A robot arm's shoulder gear must turn the arm's cheek without play, and this piece locks the two together from outside. From the cheek's outer face inward, the cheek is 7.5 mm thick, with a 9 mm square socket right through. The gear starts at 8 mm and has a 6 mm square socket, 4.2 mm deep, aligned with the first; both have corners of 1 mm radius.

Behind the gear's socket is a 1.7 mm pilot for a 2.2 × 16 mm tapping screw, whose head is 4.2 mm across and 1.8 mm high. Its tip may go no deeper than 17.5 mm, because a turning pin ends at 18. The gear's hub is only 11 mm across and splits easily. The torque is 0.195 N m while the motor turns the arm and up to 0.345 N m while it holds it, and 50 pieces are needed a year.

Two squares in line carry the torque, and the screw only holds the piece in. The squares are 8.8 and 5.8 mm, so the flats slide in freely. Two fine ribs on each flat stand 0.02 mm over the socket's size across the piece and take up the play. In the gear they bear over just the last 2 mm or so, near the socket's floor, to spare the thin hub.

The small square is the weak place: 345 / (0.208 × 5.8³) = 8.5 MPa in shear, a little more with the screw's hole. Solid PLA is enough.

A fluted head, 15 mm across and 2 mm thick, stops against the cheek. The screw's head seats 3 mm below its outer face, which puts the tip 17 mm deep, 1 mm short of the turning pin. It prints head down, with support only in the counterbore.

The part in CadQuery (millimetres):

```python
"""Shoulder key."""

import cadquery as cq

RUN = 0.3  # clearance round the screw's head, a side
SIDE_PLAY = 0.5  # between the cheek and the gear
PUSH, SLIP = 0.15, 0.2  # a side in pockets, and in all in slots
FINE_RIB_R = 0.4  # radius of the crush ribs
LEAD_IN = 0.5
BEAM = 20
FORK_FAR = 18
GAP_FAR = BEAM / 2 + SIDE_PLAY
PIVOT_HEAD_D, PIVOT_HEAD_H = 15, 2
PIVOT_FLUTES, PIVOT_FLUTE_R = 10, 1.2
KEY_SQUARE, KEY_END, KEY_END_L, KEY_CORNER_R = 9, 6, 4.2, 1  # in the far cheek and in the output gear
KEY_RIB_IN, KEY_END_RIB_L = 1.4, 2  # two crush ribs on each flat, set in from its corners; in the gear they bear only near the socket's floor
KEY_PRESS = 0.02  # over the ribs, in all; the sockets print a little small, which adds to it
KEY_SCREW_D = 2.2
KEY_SCREW_HEAD = (4.2, 1.8)
KEY_SCREW_SUNK = 3


def fluted_head():
    return (
        cq.Workplane("XY")
        .circle(PIVOT_HEAD_D / 2)
        .extrude(-PIVOT_HEAD_H)
        .polarArray((PIVOT_HEAD_D + PIVOT_FLUTE_R) / 2, 0, 360, PIVOT_FLUTES)
        .circle(PIVOT_FLUTE_R)
        .cutBlind(-PIVOT_HEAD_H)
    )


# its squares lock the output gear to the far cheek, and a screw holds it to the gear
key, cheek = fluted_head(), FORK_FAR - GAP_FAR
for side, length, rib_l in ((KEY_SQUARE, cheek, cheek - LEAD_IN), (KEY_END, FORK_FAR - BEAM / 2 + KEY_END_L, KEY_END_RIB_L)):
    square = (
        cq.Workplane("XY")
        .rect(side - SLIP, side - SLIP)
        .extrude(length)
        .edges("|Z")
        .fillet(KEY_CORNER_R)
        .faces(">Z")
        .edges()
        .chamfer(LEAD_IN)
    )
    # only the ribs press, so that the cheek and the gear's thin hub don't split
    across, along = side + KEY_PRESS - 2 * FINE_RIB_R, side - 2 * KEY_RIB_IN
    ribs = (
        cq.Workplane("XY")
        .workplane(offset=length - LEAD_IN)
        .rarray(across, along, 2, 2)
        .circle(FINE_RIB_R)
        .rarray(along, across, 2, 2)
        .circle(FINE_RIB_R)
        .extrude(-rib_l)
    )
    key = key.union(square.union(ribs).rotate((0, 0, 0), (0, 0, 1), 45))

key = (
    key.faces("<Z")
    .workplane(origin=(0, 0, -PIVOT_HEAD_H))
    .cboreHole(KEY_SCREW_D + 2 * PUSH, KEY_SCREW_HEAD[0] + 2 * RUN, KEY_SCREW_SUNK)
)

result = key
```
